Behind a small robot's wrist servo the shell is open, and this part covers it. Datum: the swivel axis (z, toward the head) where it crosses the wrist's centre line (y, toward the crown).

The skin to continue is 39.9 mm wide and 38.5 mm deep; the crown has a radius of 19.95 mm. The shell's edge starts at a floor at y = −27, runs along z = 0 and swings to z = 15 over the crown. Along it stands a lip 1.5 mm high, 1.25 mm inside the skin. Inside the crown the shell has a radius of 17.3 mm.

The only fixing point is a lug at the floor: 5.2 mm wide, with a 1.7 mm hole at (0, −23.6), ending at z = −15.2. The servo reaches z = −9, and its mounting bosses stay within 12.5 mm of the axis at the crown. From z = 15 toward the head, the cup of the swivel's bearing stands round the axis; its outside has a radius of 14.6 mm at z = 16.5.

Someone may pull at the crown; there is no arm load. Dry rooms. 4,000 a year.

One screw sits at the floor, and the crown is more than 40 mm away. A pull there would tip a plain cover about its screw.

So two ribs run up inside the crown, 28° to either side of its middle, and end in tongues that slip behind the shell's lip. They reach 1.5 mm past the edge. They lie between 15 and 17.1 mm from the axis: outside the servo's bosses, 0.4 mm outside the bearing's cup and 0.15 mm inside the shell's wall. Their tips are bevelled as a lead-in. The cover still goes on straight along z.

The tongues start inside the ribs, at z = 12.85. The rebate for the lip ends at z = 13.35 over the crown, but it follows the edge's swing and cuts the ribs up to 0.16 mm lower. Tongues that started level at z = 13.35 would each hang on about 0.2 of their 2.5 mm² and break off at the first pull. From 0.5 mm lower they run into the ribs over their whole section.

It is moulded in ABS with a 2.4 mm wall. Ribs, tongues and screw hole all lie along z, so the mould opens without slides.

The edge keeps a 0.15 mm seam and is rebated over the lip. The screw's head sinks into a 4.4 mm hole and bears on 1.5 mm of plastic over the lug.

The model, in build123d:

```python
"""Wrist cover."""

import functools
import math
from collections import namedtuple
from build123d import *

WRIST_L = 73.18
WALL = 2.4
DRAFT_ANGLE, SKIN_DRAFT_ANGLE = 0.7, 1.2  # holes, bosses and barrels taper to leave the mould
DRAFT, SKIN_DRAFT = math.tan(math.radians(DRAFT_ANGLE)), math.tan(math.radians(SKIN_DRAFT_ANGLE))
JOINT_GAP, SEAM_GAP = 0.4, 0.15
LIP_H, LIP_AT, LIP_PLAY = 1.5, 1.25, 0.15  # the body's lip under the cover: height, depth under the skin, play
CROOK, RUN_OUT = 3, 8  # radius inside an elbow; a skin is lofted this far past its ends, then cut square
SEAM_SWING = (-7, 5, 3, 15)  # along the link: the seam's S from the tube's middle to the barrel
RIBS_AT, RIB_T, RIB_H = (0.41, 0.62), 1.2, 10  # as shares of a link's length
Elbow = namedtuple("Elbow", "barrel depth width mouth lead run full swing", defaults=[SEAM_SWING])
WRIST_TOP = Elbow(39.9, 38.5, 39.9, 34, 15, 13, 0.74)
HEAD_TOP = Elbow(39.6, 38.5, 38.5, 32, 12, 0, 0)
HEAD_BACK, HEAD_EDGE, WRIST_FOOT = 32, 0.8, 35
STACK = 19
PAIR = 10  # the robot's base joint has two bearings, this far apart
Size = namedtuple("Size", "spline centre pilot horn horn_pcd horn_screw journal seat cup_low cup_top floor link_pcd stack stop_h stop_t")
LARGE = Size(5.9, 3, 9, 20, 14, 2.5, 30, 37, 31.8, 34.4, 6.8, 25.4, STACK, 6, 1.3)  # bearing 6706
SMALL = Size(4.9, 2.5, 7, 15, 10.5, 2, 25, 32, 26.4, 29.2, 5.6, 20.4, STACK, 3, 1.3)  # bearing 6705
PAIRED = LARGE._replace(stack=STACK + PAIR, stop_h=3, stop_t=2.6)  # the base joint
SIZES = (PAIRED, LARGE, LARGE, SMALL, SMALL, SMALL)  # the robot's six joints, from the base to the tool
CLEAR = 2.3
SINK = 4.4
BOSS = 4.8
SINK_WALL, SINK_FLOOR, SPIGOT = 1.2, 1.5, 1.2
COVER_SCREW_IN, COVER_BOSS_TOP, COVER_BOSS_LOW = 6.1, 8, 11  # in from the barrel's skin; z of the bosses' ends
NECK_SCREW_UP = 3.4
LUG_Z = -15.2
CROWN_TURNS, CROWN_RIB_R, CROWN_RIB_T, CROWN_TONGUE, CROWN_DRAFT = (62, 118), 15, 1.1, 1.5, 0.01
Link = namedtuple("Link", "top low length joint inlet outlet x_dir z_dir")
WRIST = Link(WRIST_TOP, None, WRIST_FOOT, 4, *SIZES[3:5], (-1, 0, 0), (0, 1, 0))
HEAD = Link(HEAD_TOP, None, WRIST_L - WRIST_TOP.mouth - JOINT_GAP, 5, *SIZES[4:6], (0, 1, 0), (1, 0, 0))
CENTRE, FAR, CUT = [(0, 0)], 200, Mode.SUBTRACT
UP = (Align.CENTER, Align.CENTER, Align.MIN)


def rounds(places, d, start, end, mode=Mode.ADD, draft=0):
    """Bosses or holes along z, d across at start; with draft they widen toward end."""
    length = abs(end - start)
    with Locations(*[Location((x, y, start), (0 if end > start else 180, 0, 0)) for x, y in places]):
        if draft:
            Cone(d / 2, d / 2 + draft * length, length, align=UP, mode=mode)
        else:
            Cylinder(d / 2, length, align=UP, mode=mode)


def blocks(places, size, start, end, mode=Mode.ADD, draft=0):
    """Ribs or pockets along z, of that size at start; with draft they widen toward end."""
    if not draft:
        with Locations(*[(x, y, (start + end) / 2) for x, y in places]):
            Box(*size, abs(end - start), mode=mode)
        return
    for x, y in places:
        ends = []
        for z, more in ((start, 0), (end, 2 * draft * abs(end - start))):
            with BuildSketch(Plane((x, y, z))) as outline:
                Rectangle(size[0] + more, size[1] + more)
            ends.append(outline.sketch.face())
        loft(ends, ruled=True, mode=mode)


def turned(profile, mode=Mode.ADD, start=0, arc=360):
    """A profile of (radius, z), revolved about z."""
    with BuildSketch(Plane.XZ.rotated((0, 0, start))) as section:
        with BuildLine():
            Polyline(*profile, close=True)
        make_face()
    revolve(section.sketch, Axis.Z, arc, mode=mode)


def prism(plane, outline, half, mode=Mode.ADD):
    """An outline on a plane, extruded to both sides."""
    with BuildSketch(plane) as section:
        with BuildLine():
            Polyline(*outline, close=True)
        make_face()
    extrude(section.sketch, amount=half, both=True, mode=mode)


def bezier(start, tip, end, full, t):
    a, b = start + (tip - start) * full, end + (tip - end) * full
    return start * (1 - t) ** 3 + a * 3 * t * (1 - t) ** 2 + b * 3 * t * t * (1 - t) + end * t ** 3


def ease(t):
    return t * t * (3 - 2 * t)


def elbow_rows(elbow, wall):
    """Rows from the mouth round the bend: (point inside the bend, point outside it, half width, where it is widest)."""
    radius = lambda z: elbow.barrel / 2 - wall - SKIN_DRAFT * z
    h, crook, mouth, rows = elbow.depth / 2 - wall, CROOK + wall, elbow.mouth + RUN_OUT, []
    for t in (k / 7 for k in range(7, 0, -1)):
        near, far = h + crook + (mouth - h - crook) * t ** 1.3, elbow.lead + (mouth - elbow.lead) * t
        rows.append((Vector(0, -radius(near), near), Vector(0, radius(far), far), radius((near + far) / 2), 0.5))
    for t in (k / 12 for k in range(13)):
        inner = bezier(Vector(0, -radius(h + crook), h + crook), Vector(0, -radius(h), h), Vector(0, -radius(h) - crook, h), 0.6, t)
        outer = bezier(Vector(0, radius(elbow.lead), elbow.lead), Vector(0, radius(-h / 2), -h), Vector(0, -elbow.run, -h), elbow.full, t)
        widest = (abs(1 - outer.Y / inner.Y) ** 14 + abs(1 - outer.Z / inner.Z) ** 14) ** (-1 / 14)  # it follows the two axes
        rows.append((inner, outer, radius((inner + (outer - inner) * widest).Z) + (elbow.width - elbow.barrel) / 2 * ease(t), widest))
    return rows


def tube_rows(a, b, steps, pace):
    spots = [k / steps for k in range(1, steps)]
    return [(a[0] + (b[0] - a[0]) * pace(t), a[1] + (b[1] - a[1]) * t, a[2] + (b[2] - a[2]) * ease(t), 0.5) for t in spots]


def half_section(inner, outer, half, widest):
    middle, turns = inner + (outer - inner) * widest, [math.pi * k / 12 for k in range(13)]
    points = [middle + ((inner if t < math.pi / 2 else outer) - middle) * abs(math.cos(t)) + Vector(half * math.sin(t), 0, 0) for t in turns]
    across = Vector(half * turns[1], 0, 0)
    return Wire([Edge.make_spline(points, [across, -across], parameters=list(range(13)), scale=False)])


def head_skin(wall, cover):
    """Two tubes in a T; the barrel narrows away from the seam."""
    top, r = HEAD.top, HEAD.top.barrel / 2 - wall
    with BuildPart() as tee:
        if cover:
            rounds(CENTRE, 2 * (r + DRAFT * (top.mouth - top.lead)), top.mouth, wall - HEAD_BACK, draft=-DRAFT)
        else:
            rounds(CENTRE, 2 * (r + DRAFT * HEAD_BACK), -HEAD_BACK, top.mouth + bool(wall), draft=-DRAFT)
        with Locations(Rot(90, 0, 0)):
            Cylinder(top.depth / 2 - wall, HEAD.length + bool(wall), align=UP)
        crook = [e for e in tee.edges(Select.NEW) if e.geom_type == GeomType.BSPLINE]
        if not wall:
            fillet(crook, CROOK)
            fillet(tee.edges().group_by(Axis.Z)[0], HEAD_EDGE)
    return tee.part


@functools.cache
def skin(link, wall=0, cover=False):
    """The link's outer body; with a wall, the room inside it, which runs out through its open ends."""
    if link is HEAD:
        return head_skin(wall, cover)
    rows = elbow_rows(link.top, wall)
    if link.low:
        flip = lambda p: Vector(0, -link.length - p.Y, p.Z)
        low = [(flip(inner), flip(outer), *rest) for inner, outer, *rest in reversed(elbow_rows(link.low, wall))]
        rows += tube_rows(rows[-1], low[0], 10, lambda t: 0.15 * t + 0.85 * ease(t)) + low
    else:
        r, y = link.top.depth / 2 - wall, -link.length - RUN_OUT
        foot = (Vector(0, y, r), Vector(0, y, -r), r, 0.5)
        rows += tube_rows(rows[-1], foot, round((link.length - link.top.run) / 5) + 3, lambda t: t ** 1.5) + [foot]
    sections = [half_section(*row) for row in rows]
    right = Shell.make_loft(sections).face()
    ends = [Face(Wire([*s.edges(), *s.mirror(Plane.YZ).edges()])) for s in (sections[0], sections[-1])]
    past = bool(wall)
    with BuildPart() as tube:
        add(Solid(Shell([right, right.mirror(Plane.YZ), *ends])).fix())
        blocks(CENTRE, (FAR, link.top.barrel), link.top.mouth + past, FAR, CUT)
        if link.low:
            blocks([(0, -link.length)], (FAR, link.low.barrel), link.low.mouth + past, FAR, CUT)
        else:
            blocks([(0, -link.length - past - RUN_OUT)], (FAR, 2 * RUN_OUT), -FAR, FAR, CUT)
    return tube.part


def floor_y(link, z):
    """The top of the floor in a link's foot, which falls toward the cover for draft."""
    return -link.length + link.inlet.floor + WALL + DRAFT * z


def body_side(link, shift=0, band=True):
    """All that lies on the body's side of the seam, with the seam moved toward the cover by shift."""
    swing = lambda elbow: list(zip(elbow.swing, (-shift, -shift, elbow.lead - shift, elbow.lead - shift)))
    top = swing(link.top)
    with BuildPart() as side:
        with BuildSketch(Plane.YZ):
            with BuildLine():
                Bezier(*top)
                back = [top[3], (FAR, top[3][1]), (FAR, FAR), (-FAR, FAR)]
                if link.low:
                    low = [(-link.length - y, z) for y, z in swing(link.low)]
                    Bezier(*low)
                    Line(low[0], top[0])
                    Polyline(*back, (-FAR, low[3][1]), low[3])
                elif band:  # the body keeps a whole ring at its foot
                    foot = [(floor_y(link, z) + min(shift, SEAM_GAP), z) for z in (-FAR, -shift)]
                    FilletPolyline(*foot, top[0], radius=WALL)
                    Polyline(*back, (-FAR, -FAR), foot[0])
                else:
                    Polyline(*back, (-FAR, -shift), top[0])
            make_face()
        extrude(amount=FAR, both=True)
    return side.part


def cover_bosses(link):
    """(place, z of the boss's end, the elbow) for each screw that goes in along a joint's axis."""
    if link in (WRIST, HEAD):
        return []
    top = [((0, link.top.barrel / 2 - COVER_SCREW_IN), COVER_BOSS_TOP, link.top)]
    return top + ([((0, -link.length - link.low.barrel / 2 + COVER_SCREW_IN), COVER_BOSS_LOW, link.low)] if link.low else [])


def cross_ribs(link, side):
    """Takes two ribs across a long link's tube out of its room; side: 1 in the body, -1 in the cover."""
    if link.low:
        for y in (-link.length * share for share in RIBS_AT):
            tip, root = side * (link.top.depth / 2 - RIB_H), side * link.top.depth
            half = RIB_T / 2 + DRAFT * abs(root - tip)
            prism(Plane.YZ, [(y - RIB_T / 2, tip), (y + RIB_T / 2, tip), (y + half, root), (y - half, root)], link.top.width, CUT)


def neck_screw_y(link):
    return floor_y(link, 0) + NECK_SCREW_UP


def crown_ribs(link):
    """They run from the cover's back to past its rim."""
    wall = link.top.barrel / 2
    with BuildPart() as rib:
        blocks([((CROWN_RIB_R + wall) / 2, 0)], (wall - CROWN_RIB_R, CROWN_RIB_T), link.top.lead + CROWN_TONGUE, -link.top.mouth, draft=CROWN_DRAFT)
    return [Rot(0, 0, turn) * rib.part for turn in CROWN_TURNS]


def crown_tongues(link):
    """The ribs' ends, which lie inside the body's wall and have a lead-in."""
    root, tip = link.top.lead - LIP_H - SEAM_GAP - 0.5, link.top.lead + CROWN_TONGUE  # the root lies in the ribs, below the rebate's swing
    r = link.top.barrel / 2 - WALL - (DRAFT if link is HEAD else SKIN_DRAFT) * root - LIP_PLAY
    with BuildPart() as tongues:
        add(crown_ribs(link))
        turned([(0, root), (r, root), (r - 0.05, tip - 1), (r - 0.6, tip), (0, tip)], Mode.INTERSECT)
    return tongues.part


link = WRIST

sunk = SINK + 2 * SINK_WALL
with BuildPart() as room:
    add(skin(link, WALL, True))
    for place, end, elbow in cover_bosses(link):  # a collar centres the cover on the body's boss
        rounds([place], sunk + 0.4, end + SPIGOT, -FAR / 4, CUT, DRAFT)
        rounds([place], BOSS + 0.3, end, end + SPIGOT, draft=0.1)
    if not cover_bosses(link):
        rounds([(0, neck_screw_y(link))], sunk + 1, LUG_Z, -link.top.depth, CUT, DRAFT)
        add(crown_ribs(link), mode=CUT)
    cross_ribs(link, -1)
with BuildPart() as cover:
    add(skin(link, 0, True))
    add(room.part, mode=CUT)
    add(body_side(link, SEAM_GAP), mode=CUT)
    add(skin(link, LIP_AT - LIP_PLAY, True) & body_side(link, LIP_H + SEAM_GAP, band=False), mode=CUT)
    if not cover_bosses(link):
        add(crown_tongues(link))
    seats = [(place, end) for place, end, _ in cover_bosses(link)] or [((0, neck_screw_y(link)), LUG_Z)]
    for place, end in seats:
        rounds([place], CLEAR, end + 0.1, end - 2 * SINK_FLOOR, CUT)
        rounds([place], SINK, end - SINK_FLOOR, -link.top.depth, CUT, DRAFT)

result = cover.part
```
